- Base of a camera's pan drive, hung under a bridge on an outdoor robot. It holds the pan shaft's lower bearing and the servo at the right distance from each other.
- Datum: the shaft's axis.
- Bearing: 28.575 outside diameter, 6.34 deep below its flange, fitted from underneath.
- Standoffs with M4 threads at (±47, ±35), 7 across flats.
- Servo: case 20 × 40, centred at (−35.9, 3.1) with its long side along y. Its ears lie against the under face, and the output points up. Its holes for M3 screws are on a 10 × 49.5 pattern.
- The servo's pinion drives a gear on the shaft. At the peak of 1.8 N m the teeth push with about 75 N.
- Rain can reach it; 150 a year.

Shaft and servo must keep their distance, so both are held in one flat plate, milled in one set-up. The loads are small: even the whole 75 N on the bearing's seat is 75 / (28.5 × 5) = 0.5 MPa. Acetal is strong enough, cuts fast and needs no coating outdoors.

The plate is 106 × 84 × 5, which leaves at least 6 mm from the standoffs' centres to the edge. The bearing's seat is 28.515 mm. That is 0.06 under the bearing, because the plastic gives more than metal would.

The servo comes up through a 21 × 41 window with 0.5 mm of play all round, and its M3 screws fix it. They have 0.2 mm of play each way in the plate's 3.4 mm holes, and more in the servo's ears, which is enough to jam the teeth. So the servo is first set with a little play between pinion and gear, and then its screws are tightened. The window's corners have a 2.2 mm radius for the cutter. Between window and bearing seat 11 mm of plate remains.

The part in OpenSCAD (millimetres):

```openscad
// Pan lower plate.

$fn = 96;

// clearance holes by screw size
CLEAR_3 = 3.4;
CLEAR_4 = 4.5;
CORNERS = [[-1, -1], [1, -1], [-1, 1], [1, 1]];  // front left, front right, rear left, rear right
BEARING_D = 28.575;
ACETAL_SEAT = BEARING_D - 0.06;
PAN_PLATE_W = 106;
PAN_PLATE_L = 84;
PAN_PLATE_CORNER = 2;
LOW_PLATE_T = 5;
STANDOFFS = [for (s = CORNERS) [s[0] * 47, s[1] * 35]];
MODULE = 1.5;
GEAR_TEETH = 34;
PINION_TEETH = 17;
PAN_SERVO_ANGLE = 160;
GEAR_CENTRES = MODULE * (GEAR_TEETH + PINION_TEETH) / 2;
PINION_AT = GEAR_CENTRES * [cos(PAN_SERVO_ANGLE), sin(PAN_SERVO_ANGLE)];
SERVO_L = 40;
SERVO_W = 20;
SERVO_AXIS = 10;
SERVO_HOLES = [49.5, 10];
SERVO_MIDDLE = [PINION_AT[0], PINION_AT[1] + SERVO_AXIS - SERVO_L / 2];
SERVO_SCREWS = [for (s = CORNERS)
    SERVO_MIDDLE + [s[0] * SERVO_HOLES[1] / 2, s[1] * SERVO_HOLES[0] / 2]];
SERVO_WINDOW = [SERVO_W + 1, SERVO_L + 1];
WINDOW_R = 2.2;
SEAT_CHAMFER = 0.3;
eps = 0.01;

module rounded_rectangle(size, r) {
    offset(r = r)
        square([size[0] - 2 * r, size[1] - 2 * r], center = true);
}

module plate() {
    difference() {
        linear_extrude(LOW_PLATE_T)
            difference() {
                rounded_rectangle([PAN_PLATE_W, PAN_PLATE_L], PAN_PLATE_CORNER);
                circle(d = ACETAL_SEAT);  // seat of the FR8 bearing
                for (p = STANDOFFS)
                    translate(p) circle(d = CLEAR_4);
                translate(SERVO_MIDDLE)
                    rounded_rectangle(SERVO_WINDOW, WINDOW_R);
                for (p = SERVO_SCREWS)
                    translate(p) circle(d = CLEAR_3);
            }

        // chamfer under the bearing seat
        translate([0, 0, -eps])
            cylinder(h = SEAT_CHAMFER + 2 * eps,
                     r1 = ACETAL_SEAT / 2 + SEAT_CHAMFER + eps,
                     r2 = ACETAL_SEAT / 2 - eps);
    }
}

plate();
```
